- Carries a 12 kg tool on a motor-driven slide and joins it to the push rod.
- Datum: rod axis and front tool face; y rearward, z up.
- Travelling rail 15 x 9.5 x 230: seat z 42.5, from y 20; six M4 threads from y 27, pitch 40. Push-in caps, 10.8 x 3.3 mm with 11.6 mm barbs, cover the screws.
- Fixed below: guide blocks 32 wide to z 38.5; a locating edge to x 17.3, z 29.5; body top z 26, front y 20; machine plate z -22.
- Rod end: flat face at y 9, key 5 wide and 2 high below the axis. A ring screwed into it from the front, M10 x 1, has a 13 mm head from y 0.4 to 6.4 and behind it an 8.5 mm neck to y 9.4. The rod must float 0.5 mm vertically, with 0.02 end play.
- Top tools: M5 on 25 x 50, 6 mm dowels on 25 x 30. Front: M5 on 25 x 20, dowels 30 apart.
- 120 N any way at the front, 200 mm from the guide's middle.
- 1,000 yearly.

The load at the front bends the corner between plate and top, so I mill both in one piece from 6061-T6 bar, with an R6 inside corner where the side walls meet the plate. The top reaches z 48. Side walls, 3 mm thick and reaching down to z 27, stiffen it beside the blocks. The channel is 33 mm wide and clears the blocks by 0.5 mm a side and above; a rebate to x 17.8 clears the locating edge and leaves 1.7 mm of wall there.

The rail lies in a 15.3 mm groove, against one flank. Only 1.8 mm of metal remains under the rail screws' heads, the price of a low top. Tool threads in the top are blind, so screws and dirt stay out of the guide; pockets between them save mass. The thread holes must be finished with a flat-bottomed drill: that leaves 0.8 mm over the channel, where a 140° point would leave less than 0.05 mm and break through.

In the plate, a 14 mm seat gives the ring 0.5 mm all round and leaves a web of about 2.6 mm for it to hold. A 5.1 mm keyway, open below, takes the rod's key; it cuts through the web under the axis, so the ring bears on the rest. The piece is tumbled and anodised.

The part in build123d (millimetres):

```python
"""Table. Origin: on the axis, in the front face."""

import math
from build123d import *

EDGE = 0.5
BREAK = 0.3
M5 = (5, 0.8)
REAM_STOCK, REAM_RUN_OUT = 0.2, 0.5
DRILL_POINT = 140
TABLE_L, TABLE_W = 250, 39
TABLE_TOP_Z, TABLE_UNDER_Z, PLATE_BOTTOM_Z = 48, 27, -20
PLATE_T, PLATE_FILLET = 9, 6
BAND_W, BAND_DEPTH = 15, 0.4
TOOL_ROWS = 25  # across, on the top and on the front
TOOL_GROUP_Y, TOOL_GROUP_PITCH = 45, 150
TOP_THREAD_PITCH, FRONT_THREAD_PITCH, FRONT_SINK = 50, 20, 0.3
TOP_TAP_DEPTH, TOP_DRILL_DEPTH = 7, 8.2  # blind, so that no tool screw and no dirt reaches the guide; screws enter 7 at most
LOCATING_D, LOCATING_PITCH = 6, 30  # H7, for ISO 8734 dowel pins
LOCATING_DEPTH = 6
CAP_D, FIRST_CAP_Y = 11, 27
CAP_H = 3.3
CAP_GROOVE_D, CAP_GROOVE_H = 11.9, 1.2  # undercut for the barbs
RAIL_SCREW_CLEAR, RAIL_SCREW_Z = 4.5, TABLE_TOP_Z - BAND_DEPTH - CAP_H
CHANNEL_W, CHANNEL_Z, CHANNEL_R = 33, 39, 6.5  # room for the guide blocks
REBATE_X, REBATE_Z = 17.8, 30  # room for the locating edge beside the guide blocks
RAIL_PLAY = 0.3  # on the side away from the rail's shoulder
LIGHTENING_W, LIGHTENING_Z, LIGHTENING_WEB = 7, 45.5, 4.5  # pockets between the tool holes; web: from a hole's centre
RAIL_W = 15
RAIL_PITCH = 40
RAIL_HOLES = 6
GUIDE_H = 16
BLOCK_Z = 26.5
RAIL_SEAT_Z = BLOCK_Z + GUIDE_H
RING_SEAT_D = 14
RING_HEAD_L = 6
WEB_BORE = 10.2
END_PLAY = 0.02  # as locked: the ring is set with its M4 locking screw snug, so that the play of its thread is already taken up
KEY_W = 5
KEY_PLAY = 0.1
KEYWAY_DEPTH, KEYWAY_R, KEYWAY_END_Z = 4.2, 2.1, -4  # up the plate's back


def grid(pitch, centre=(0, 0)):
    """The four corners of a hole pattern."""
    return [(centre[0] + i * pitch[0] / 2, centre[1] + j * pitch[1] / 2) for i, j in ((-1, -1), (1, -1), (1, 1), (-1, 1))]


def pair(pitch, centre=0):
    return [centre - pitch / 2, centre + pitch / 2]


def core(thread):
    """Tap drill of a thread."""
    return round(thread[0] - thread[1], 2)


TOOL_GROUPS = [(0, TOOL_GROUP_Y), (0, TOOL_GROUP_Y + TOOL_GROUP_PITCH)]
TOP_THREADS = [p for g in TOOL_GROUPS for p in grid((TOOL_ROWS, TOP_THREAD_PITCH), g)]
TOP_LOCATING = [p for g in TOOL_GROUPS for p in grid((TOOL_ROWS, LOCATING_PITCH), g)]
FRONT_THREADS = grid((TOOL_ROWS, FRONT_THREAD_PITCH))
FRONT_LOCATING = [(x, 0) for x in pair(LOCATING_PITCH)]
CAP_YS = [FIRST_CAP_Y + k * RAIL_PITCH for k in range(RAIL_HOLES)]
LIGHTENING_XS = pair(CHANNEL_W - LIGHTENING_W)
LIGHTENING_SPANS = [  # middle and length: within each group of holes, between the groups, and behind the last
    *[(y, LOCATING_PITCH - 2 * LIGHTENING_WEB) for _, y in TOOL_GROUPS],
    (TOOL_GROUP_Y + TOOL_GROUP_PITCH / 2, TOOL_GROUP_PITCH - TOP_THREAD_PITCH - 2 * LIGHTENING_WEB),
    (TOOL_GROUP_Y + TOOL_GROUP_PITCH + (TOP_THREAD_PITCH + LOCATING_PITCH) / 2, LOCATING_PITCH - 2 * LIGHTENING_WEB)]
UP = (Align.CENTER, Align.CENTER, Align.MIN)


def chamfered(corners):
    """(diameter, z) points of a line of (diameter, z) or (diameter, z, chamfer) corners."""
    points = []
    for k, (d, z, *size) in enumerate(corners):
        if not size:
            points.append((d, z))
            continue
        for next_d, next_z, *_ in (corners[k - 1], corners[(k + 1) % len(corners)]):
            share = size[0] / math.hypot((next_d - d) / 2, next_z - z)
            points.append((d + (next_d - d) * share, z + (next_z - z) * share))
    return points


def half_section(*corners):
    """The sketch that a round piece is revolved from, about z."""
    with BuildSketch(Plane.XZ) as sketch:
        with BuildLine():
            Polyline([(d / 2, z) for d, z in chamfered(corners)], close=True)
        make_face()
    return sketch.sketch


def blind_hole(d, depth, mouth_d=0, mouth_depth=0, point=DRILL_POINT, lead_in=0):
    """A drilled hole from z = 0 down, with its point; its mouth may be tapped or reamed to mouth_d."""
    mouth = [(mouth_d, -lead_in), (mouth_d, -mouth_depth), (d, -mouth_depth)] if mouth_d else [(d, 0)]
    if lead_in:
        mouth.insert(0, (mouth_d + 2 * lead_in, 0))
    with BuildPart() as hole:
        revolve(half_section((0, 0), *mouth, (d, -depth), (0, -depth - d / 2 / math.tan(math.radians(point / 2)))), Axis.Z)
    return hole.part


def reamed_hole(d, depth, lead_in=0):
    return blind_hole(round(d, 1) - REAM_STOCK, depth + REAM_RUN_OUT, d, depth, lead_in=lead_in)


def facing_front(y):
    """A plane across the axis that looks toward -y; its x and y are the product's x and z."""
    return Plane.XZ.offset(-y)


band_z = TABLE_TOP_Z - BAND_DEPTH
with BuildPart() as table:
    with BuildSketch(Plane.YZ) as side:
        with BuildLine():
            Polyline((0, PLATE_BOTTOM_Z), (PLATE_T, PLATE_BOTTOM_Z), (PLATE_T, TABLE_UNDER_Z), (TABLE_L, TABLE_UNDER_Z),
                     (TABLE_L, TABLE_TOP_Z), (0, TABLE_TOP_Z), close=True)
        make_face()
        fillet(side.vertices().sort_by_distance((PLATE_T, TABLE_UNDER_Z))[0], PLATE_FILLET)
        chamfer([v for v in side.vertices() if v.X < EDGE or v.Y > TABLE_TOP_Z - EDGE], EDGE)
    extrude(amount=TABLE_W / 2, both=True)
    # Chamfers along the top and down the front
    for x in pair(TABLE_W):
        with Locations(Location((x, TABLE_L / 2, TABLE_TOP_Z), (0, 45, 0)), Location((x, 0, 0), (90, 45, 0))):
            Box(EDGE * math.sqrt(2), TABLE_L, EDGE * math.sqrt(2), mode=Mode.SUBTRACT)
    # The band along the top and down the front
    with Locations((0, TABLE_L / 2, band_z)):
        Box(BAND_W, TABLE_L, BAND_DEPTH, align=UP, mode=Mode.SUBTRACT)
    with Locations((0, BAND_DEPTH / 2, PLATE_BOTTOM_Z)):
        Box(BAND_W, BAND_DEPTH, TABLE_TOP_Z - PLATE_BOTTOM_Z, align=UP, mode=Mode.SUBTRACT)
    # Channel for the guide blocks, rebate, seat of the rail with its shoulder at +x, lightening pockets
    for width, x, z in ((CHANNEL_W, 0, CHANNEL_Z), (REBATE_X, REBATE_X / 2, REBATE_Z), (RAIL_W + RAIL_PLAY, -RAIL_PLAY / 2, RAIL_SEAT_Z)):
        with BuildSketch(Plane.XY.offset(z)):
            with Locations((x, PLATE_T + TABLE_L)):
                RectangleRounded(width, 2 * TABLE_L, CHANNEL_R)
        extrude(amount=PLATE_BOTTOM_Z - z, mode=Mode.SUBTRACT)
    with BuildSketch(facing_front(PLATE_T + CHANNEL_R)):
        with Locations((-RAIL_PLAY / 2, CHANNEL_Z)):
            Trapezoid(RAIL_W + RAIL_PLAY + 2 * BREAK, BREAK, 45, align=(Align.CENTER, Align.MIN))
    extrude(amount=-TABLE_L, mode=Mode.SUBTRACT)  # lead-in for the rail
    with BuildSketch(Plane.XY.offset(CHANNEL_Z)):
        for y, length in LIGHTENING_SPANS:
            with Locations([(x, y) for x in LIGHTENING_XS]):
                SlotOverall(length, LIGHTENING_W, rotation=90)
    extrude(amount=LIGHTENING_Z - CHANNEL_Z, mode=Mode.SUBTRACT)
    # Rail screws under their caps
    with Locations([(0, y, band_z) for y in CAP_YS]):
        CounterBoreHole(RAIL_SCREW_CLEAR / 2, CAP_D / 2, CAP_H, band_z - CHANNEL_Z)
    with Locations([(0, y, RAIL_SCREW_Z) for y in CAP_YS]):
        Cylinder(CAP_GROOVE_D / 2, CAP_GROOVE_H, align=UP, mode=Mode.SUBTRACT)
    # Tool holes in the top
    with Locations((0, 0, TABLE_TOP_Z)):
        with Locations(TOP_THREADS):
            CounterBoreHole(core(M5) / 2, M5[0] / 2, TOP_TAP_DEPTH, TOP_DRILL_DEPTH)
        with Locations(TOP_LOCATING):
            add(reamed_hole(LOCATING_D, LOCATING_DEPTH), mode=Mode.SUBTRACT)
    # Tool holes and the coupling ring's seat in the front
    with Locations(facing_front(0)):
        with Locations(FRONT_THREADS):
            CounterSinkHole(M5[0] / 2, M5[0] / 2 + FRONT_SINK, PLATE_T, 90)
        with Locations(FRONT_LOCATING):
            Hole(LOCATING_D / 2, PLATE_T)
    with Locations(facing_front(BAND_DEPTH)):
        CounterBoreHole(WEB_BORE / 2, RING_SEAT_D / 2, RING_HEAD_L + END_PLAY, PLATE_T)
    # Keyway for the key on the rod's end, open below
    with BuildSketch(Plane.XY.offset(KEYWAY_END_Z)):
        with Locations((0, PLATE_T)):
            RectangleRounded(KEY_W + KEY_PLAY, 2 * KEYWAY_DEPTH, KEYWAY_R)
    extrude(amount=PLATE_BOTTOM_Z - KEYWAY_END_Z, mode=Mode.SUBTRACT)

result = table.part
```
